- Passes torque from a water rotor to the tracks of a pool cleaner. Two of these run in line; 100,000 a year.
- Each turns on a fixed 6 mm stainless pin.
- Measured from the first pin: a 12-tooth pinion, module 1, 20° pressure angle, lies 21 mm to one side. The second pin is 30 mm to the other side, and a 30-tooth gear follows at 60 mm.
- Side walls leave 9.3 mm along the pin.
- It turns at 92 rpm for hours. Tooth load is 25 N running and 58 N stalled.
- It runs wet in chlorinated water, with no grease.

The centres leave one tooth count: 21 mm from a 12-tooth pinion, and 30 mm from a like gear, both give 30 teeth at module 1.

Nylon would be the usual gear plastic, but soaked it can grow by 2%, or 0.6 mm over 30 mm centres, and the mesh would bind. Acetal hardly swells and runs on stainless without grease.

The gear is 8 mm wide, which leaves over 1 mm of side room. Both meshes push the same way on the pin, so at stall it carries 116 N. Over a bore of 6.2 × 8 mm that is 2.3 MPa, at a very low sliding speed.

A solid disc 8 mm thick would sink as it cools and pull the teeth out of round. Both faces are therefore relieved to a 2.5 mm web in the middle, between an 11 mm hub and the rim.

CAD program (CadQuery, mm):

```python
"""Idler gear."""

import math
import cadquery as cq

WALL = 2.5
PLAY = 0.2  # on the diameter of what runs in a moulded bore
MODULE, PRESSURE_ANGLE, BACKLASH = 1, 20, 0.24
ADDENDUM, DEDENDUM, ROOT_ROUND = 0.8, 1.2, 0.35
IDLER = 30
SHAFT_D = 6
DRIVE_W = 8


def polar(radius, degrees):
    return radius * math.cos(math.radians(degrees)), radius * math.sin(math.radians(degrees))


def teeth(count):
    """The outline of an involute gear with a tooth on +x."""
    pitch = MODULE * count / 2
    base = pitch * math.cos(math.radians(PRESSURE_ANGLE))
    tip = pitch + ADDENDUM
    root = pitch - DEDENDUM
    half = math.pi * MODULE / 4 - BACKLASH / 4

    def flank(radius):
        roll, roll_0 = math.acos(base / max(radius, base)), math.radians(PRESSURE_ANGLE)
        return math.degrees(half / pitch + math.tan(roll_0) - roll_0 - math.tan(roll) + roll)

    low = root + ROOT_ROUND
    radii, step = (low, (low + tip) / 2, tip), 360 / count
    outline = cq.Workplane("XY").moveTo(*polar(low, -flank(low)))
    for centre in (step * k for k in range(count)):
        up = [polar(r, centre - flank(r)) for r in radii]
        down = [polar(r, centre + flank(r)) for r in radii[::-1]]
        outline = (
            outline.threePointArc(up[1], up[2])
            .threePointArc(polar(tip, centre), down[0])
            .threePointArc(down[1], down[2])
            .threePointArc(polar(root, centre + step / 2), polar(low, centre + step - flank(low)))
        )
    return outline.close()


def spur(count, width, hub):
    """A gear with its web in the middle, built along z from one face."""
    relief = MODULE * count - 2 * DEDENDUM - 4
    depth = (width - WALL) / 2
    return (
        teeth(count)
        .extrude(width)
        .faces("<Z").workplane().circle(relief / 2).circle(hub / 2).cutBlind(-depth)
        .faces(">Z").workplane().circle(relief / 2).circle(hub / 2).cutBlind(-depth)
    )


result = spur(IDLER, DRIVE_W, SHAFT_D + 5).faces(">Z").workplane().hole(SHAFT_D + PLAY)
```
